Each aileron of a drone turns on a carbon rod 3 in diameter, held at three places. Design the piece that holds the rod; all six in an aircraft should be the same, 360 a year.

Measure from the rod's axis. A 3 mm plywood web closes the wing from 11 to 14 ahead of it, with foam behind the web that can be cleared to 19. You may have slots made in the web.

The aileron's nose has a radius of 9.4 and is notched for your part. The middle notch is 4 wide and must hold the aileron sideways to 0.5 each way. The notches reach 9 behind the axis. The aileron moves 22 degrees up and 28 down.

The worst load is about 60 N, with the servo stalled at speed. The rod goes in dry and has to be drawn out again for repairs. There is no lubrication, and rain gets in.

Phenolic laminate suits a dry hinge on carbon: it needs no grease, and does not corrode against the rod as aluminium would. It comes as sheet, so the lug is a flat piece 3 thick. It is routed, as a laser would char the resin and leave soot in the hole. In the 4 wide notch that gives the 0.5 of play asked for on each side.

The eye has a radius of 5.5, which leaves 3.5 to the end of the notch. Its hole is 3.25, so that three lugs slightly out of line still let the rod slide. The load is small: 60 / (3 x 3) = 6.7 MPa on the rod.

A neck as high as the eye runs forward to the web and stops on it, which sets the hinge's distance. From there a tongue 6 high goes through the web and 4 beyond, where it is bonded. The shoulders take the push, the bond takes the pull.

The two corners between tongue and neck are drawn sharp, but a cutter 1 in diameter leaves a radius of 0.5 there, which would hold the shoulders off the web. Before the lug is made, both corners must be relieved: the cutter runs 0.5 into the tongue along each shoulder, which leaves the tongue 5 high at its root.

CAD program (build123d, mm):

```python
"""Hinge lug."""

from build123d import *

PLY = 3
WEB_Y = 11  # rear web ahead of the hinge
HINGE_ROD = 3
HINGE_PLAY = 0.25
LUG_T = 3
LUG_R = 5.5
TONGUE = 6
CUT = Mode.SUBTRACT
Z = Vector(0, 0, 1)


def rounded(xs, ys, radius):
    """A flat face between two x and two y, with round corners."""
    face = Face(Wire.make_polygon([(xs[0], ys[0]), (xs[1], ys[0]), (xs[1], ys[1]), (xs[0], ys[1])] if (xs[1] - xs[0]) * (ys[1] - ys[0]) > 0 else [(xs[0], ys[0]), (xs[0], ys[1]), (xs[1], ys[1]), (xs[1], ys[0])]))
    return face.fillet_2d(radius, face.vertices()) if radius else face


def about(centre, size):
    return centre - size / 2, centre + size / 2


def knuckle(play):
    """An eye for the hinge rod, on a neck that reaches forward to the web."""
    with BuildSketch() as outline:
        Circle(LUG_R)
        add(rounded((0, WEB_Y), about(0, 2 * LUG_R), 0))
        Circle((HINGE_ROD + play) / 2, mode=CUT)
    return outline.face()


outline = knuckle(HINGE_PLAY).fuse(rounded((WEB_Y - 1, WEB_Y + PLY + 4), about(0, TONGUE), 0))
holes = []
thick = LUG_T

with BuildPart() as part:
    with BuildSketch():
        add(outline)
        if holes:
            add(holes, mode=CUT)
    extrude(amount=thick, dir=Z)

result = part.part
```
